A head lamp and a turn lamp ride on each front post of a forklift's guard. This part holds both.

- Post: rectangular tube 44.45 mm wide, leaning back 15°. Its front face is 64.5 mm behind the head lamp's stud at the part's underside, and its outer face 20 mm outboard of that stud.
- Head lamp: stands on top, on an M8 stud 9 mm long.
- Turn lamp: hangs below on the same kind of stud, 40 mm outboard of the first and 5 mm ahead.
- The lamps weigh 0.73 kg together; someone may also lean on the front edge with 300 N.
- Vibration and rain.
- One left and one right, 400 a year in all.

Both studs are 9 mm long, so a 9.53 mm plate takes their whole thread and the lamps need no nuts. Screwed home, a lamp may face any way, so it is turned back by less than a turn until it faces ahead, and medium threadlocker holds it there against vibration; at least 7.7 mm of thread stays in the plate. It is laser cut from mild steel, and the two holes are tapped M8.

The plate lies level, with one lamp above and one below. It meets the post's front face and also runs 35 mm back along its outer face, so the weld turns a corner and resists twisting. Because the post leans, the square-cut edge touches at the bottom and stands 2.6 mm off at the top, where the weld fills it.

The front edge is 25 mm ahead of the head lamp's stud. With 300 N there, the lever to the post is 90 mm, and a section 63 mm wide bears 28 MPa.

Turned over, the same flat piece fits the other side. Its free corners are rounded.

CAD program (build123d, mm):

```python
"""Lamp tab, the truck's right one.

x runs back from the front axle, y outboard from the post's middle, and z = 0 is halfway through the plate.
The head lamp's stud is at x = 275, y = 2. FOOT (x, z) and LAMP_TAB_Z give heights above the floor.
"""

import math
from build123d import *

T10 = 9.53
POST_Y = 480
POST = (63.5, 44.45)
RAKE = 15
FOOT = (62, 567)
LAMP_TAB_Z, LAMP_X, HEAD_LAMP_Y, TURN_LAMP_Y = 1730, 275, 482, 522
CUT = Mode.SUBTRACT


def cos(a):
    return math.cos(math.radians(a))


def tan(a):
    return math.tan(math.radians(a))


def path(corners, closed=False):
    """Lines through corners (u, v), with an arc at each (u, v, radius)."""
    points, turns, edges = [Vector(*c[:2]) for c in corners], [], []
    for i, (p, corner) in enumerate(zip(points, corners)):
        if len(corner) < 3:
            turns.append((p, p))
            continue
        a, b = (points[i - 1] - p).normalized(), (points[(i + 1) % len(points)] - p).normalized()
        half, r = math.acos(a.dot(b)) / 2, corner[2]
        turns.append((p + a * (r / math.tan(half)), p + (a + b).normalized() * (r / math.sin(half) - r), p + b * (r / math.tan(half))))
    for i, turn in enumerate(turns):
        edges += [Edge.make_three_point_arc(*turn)] if len(turn) == 3 else []
        onward = turns[(i + 1) % len(turns)][0]
        if (closed or i < len(turns) - 1) and (onward - turn[-1]).length > 1e-6:
            edges.append(Edge.make_line(turn[-1], onward))
    return Wire(edges)


def outline(corners):
    face = Face(path(corners, True))
    return face if face.normal_at().Z > 0 else -face


def pierce(d, points):
    """Round holes in the sketch being drawn."""
    with Locations(*points):
        Circle(d / 2, mode=CUT)


back = FOOT[0] + (LAMP_TAB_Z - T10 / 2 - FOOT[1]) * tan(RAKE) - POST[0] / 2 / cos(RAKE)
with BuildPart() as tab:
    with BuildSketch():
        add(outline([(LAMP_X - 25, -18, 10), (back, -18), (back, POST[1] / 2), (back + 35, POST[1] / 2), (back + 35, POST[1] / 2 + 10, 5), (LAMP_X + 25, 60, 10), (LAMP_X - 25, 60, 10)]))
        pierce(8, [(LAMP_X, HEAD_LAMP_Y - POST_Y), (LAMP_X - 5, TURN_LAMP_Y - POST_Y)])
    extrude(amount=T10 / 2, both=True)

result = tab.part
```
